Below a robot vacuum's 40 mm brush roller, a frame must let the roller touch the floor, keep cables out and come off by hand for cleaning. Places are across from the robot's middle, and forward and up from the roller's axis, in mm: the housing ends at −13.7, its outer walls 23.4 ahead and behind; it has two eyes, 12.6 × 3, at −34 and 48 across, 25.4 to 28.4 forward with top faces at 0, and at the same places behind two bars, 35.7 to 38.5 back with top faces at −10, between cheeks 11.8 apart. The roller has 5 mm gaps in its blades at −29 and 45, its loose end bearing finishes at 90 and must stay in, the belly's underside is at −10 and its opening spans −82.8 to 95.8 and −40.3 to 31, the mop under the removable tank begins 43.7 back, and the floor is at −20; housing and frame rise with the roller, by up to 7° about an axis 41 forward at height 0; a jam pulls with 15 N, and 200,000 are made yearly.

Eyes ahead and bars behind suggest a frame that hooks in at the front and latches at the rear. PC-ABS is tough enough for latches that flex at every cleaning.

- **Frame:** a 177 × 66.7 mm plate, 2 mm thick, stays 4.3 mm above the floor. Two 2.4 mm bars cross its mouth in the gaps of the blades and hold cables off. Plate and pads end 38.5 mm back, because the rear edge swings rearward as the roller rises: at full rise it stands 39.8 mm back, and the opening ends at 40.3, which leaves 0.5 mm of room. A plate that ended at 39.2 would swing to 40.5 and rub on the belly.
- **Hooks:** two arms, 12 mm wide, catch above the eyes with 0.8 mm barbs.
- **Latches:** a straight arm this short would be stiff, so each latch is a hairpin, 1.6 to 1.8 mm thick, that rises to the axis and comes down again. Its 1 mm barb sits over the bar.
- **Release:** pads 21 mm wide take two fingers. Pushed forward, they free the bars, and the guard swings down off its hooks. With the mop on, only 5.2 mm is free behind the pads, too little for a fingertip, so the tank with its mop must come off first, and the manual must say so.
- **Location:** low ribs stand 0.3 to 0.4 mm outside the housing's walls, and an upright at 90.2 keeps the end bearing in.

The part in build123d (millimetres):

```python
"""Roller guard."""

import math
from build123d import *

DRAFT = 0.5
ROLLER_X = 8
BARS_X = [ROLLER_X - 37, ROLLER_X + 37]
CHAMBER_X = (-68, 90)
GUARD_Z = -13.7
GUARD_X, GUARD_Y = (-82, 95), (-38.5, 28.2)  # the rear edge swings back to 39.8 as the roller rises
CATCH_X, CATCH_NOTCH, CATCH_PAD = [-34, 48], (30, 7.8), 21
CATCH_HALF, CATCH_T, CATCH_FACE, CATCH_Z = 5.5, 1.6, -35.6, -10
ALONG_X = Plane.YZ  # sketches in y and z


def tile(w, h, *spots, r=0):
    with BuildSketch() as sketch:
        with Locations(*(spots or [(0, 0)])):
            RectangleRounded(w, h, r) if r else Rectangle(w, h)
    return sketch.sketch


def rect(x0, x1, y0, y1, r=0):
    return tile(abs(x1 - x0), abs(y1 - y0), ((x0 + x1) / 2, (y0 + y1) / 2), r=r)


def outline(*corners):
    """A polygon; a third number rounds that corner."""
    points = [c[:2] for c in corners]
    if sum(a[0] * b[1] - a[1] * b[0] for a, b in zip(points, points[1:] + points[:1])) < 0:
        points.reverse()
    with BuildSketch() as sketch:
        Polygon(*points, align=None)
        for x, y, r in (c for c in corners if len(c) > 2):
            fillet(sketch.vertices().sort_by_distance((x, y, 0))[0], r)
    return sketch.sketch


def drafted(sketch, z0, z1, draft=DRAFT, on=Plane.XY):
    """The sketch at height z0, run to z1 with its sides leaning in by the draft (out, if negative)."""
    start, solids = Plane.XY.offset(z0), []
    for face in sketch.faces():
        solid = Solid.extrude(Pos(0, 0, z0) * face, (0, 0, z1 - z0))
        if draft:
            solid = solid.draft([f for f in solid.faces() if abs(f.normal_at().Z) < 0.5], start, draft if z1 > z0 else -draft)
        solids.append(on.location * solid)
    return Part(solids)


def pad(sketch, z0, z1, draft=DRAFT, on=Plane.XY):
    add(drafted(sketch, z0, z1, draft, on))


def pocket(sketch, z0, z1, draft=DRAFT, on=Plane.XY):
    add(drafted(sketch, z0, z1, draft, on), mode=Mode.SUBTRACT)


def snap_arm(y, way, root, catch, thick=1.5, barb=0.8, ramp=0):
    """An arm in y and z whose face stands at y, with a barb beyond the height catch; a ramp lets it go under a pull."""
    beyond = lambda length: catch + math.copysign(length, catch - root)
    return outline((y, root), (y - way * (thick + 0.15), root), (y - way * thick, beyond(2.2)), (y - way * 0.4, beyond(2.2)), (y + way * barb, beyond(0.5 + ramp / 2)),
                   (y + way * barb, beyond(ramp)), (y + way * 0.13, catch))


def latch_spring_section():
    """A hairpin, in y and z, that rises from the guard and comes down again at its rear edge."""
    root, under = GUARD_Y[0] + CATCH_NOTCH[1], GUARD_Z - 2
    outside = outline((root + CATCH_T + 0.15, GUARD_Z), (root + CATCH_T, 0, 3), (CATCH_FACE + 0.15, 0, 3), (CATCH_FACE, under), (root, under))
    return outside - outline((root, under), (root - 0.15, -CATCH_T, 1.3), (CATCH_FACE + CATCH_T + 0.15, -CATCH_T, 1.3), (CATCH_FACE + CATCH_T, under))


under, (rear, front) = GUARD_Z - 2, GUARD_Y
with BuildPart() as guard:
    pad(rect(*GUARD_X, *GUARD_Y, 2), under, GUARD_Z, 0)
    mouth = rect(CHAMBER_X[0] + 2, CHAMBER_X[1] - 7, -20.3, 19.4, 1) - tile(2.4, 50, *[(x, 0) for x in BARS_X])
    pocket(mouth + tile(CATCH_NOTCH[0], 2 * CATCH_NOTCH[1], *[(x, rear) for x in CATCH_X]), under, GUARD_Z, 0)
    pad(rect(CHAMBER_X[1] + 0.2, CHAMBER_X[1] + 2, -20, 20), GUARD_Z, GUARD_Z + 7, 1)  # keeps the roller's end bearing in

    # ribs before and behind the housing
    for y, high in ((-24.6, 5), (24.5, 2.5)):
        pad(rect(CHAMBER_X[0] + 4, CHAMBER_X[1], y - 0.8, y + 0.8) - tile(17, 4, *[(x, y) for x in CATCH_X]), GUARD_Z, GUARD_Z + high, 1)

    # two fingers push the latches' pads forward; the guard then swings down and comes off its hooks
    for x in CATCH_X:
        add(drafted(snap_arm(front, 1, GUARD_Z, 0.1), x - 6, x + 6, 0, ALONG_X) & drafted(tile(12, 8, (x, front)), GUARD_Z, 3, 1))
        barb = outline((CATCH_FACE + 0.5, CATCH_Z + 0.1), (CATCH_FACE - 1, CATCH_Z + 0.4), (CATCH_FACE - 1, CATCH_Z + 0.8), (CATCH_FACE + 0.5, CATCH_Z + 3.8))
        add(drafted(latch_spring_section(), x - CATCH_HALF, x + CATCH_HALF, 0, ALONG_X) & drafted(tile(2 * CATCH_HALF, 20, (x, CATCH_FACE)), under, 1))
        pad(barb, x - 4, x + 4, 0, ALONG_X)
        pad(rect(x - CATCH_PAD / 2, x + CATCH_PAD / 2, rear, CATCH_FACE + CATCH_T - 0.1) - rect(x - 4.2, x + 4.2, CATCH_FACE - 1.3, CATCH_FACE), under, CATCH_Z - 2.8, 0)

result = guard.part
```
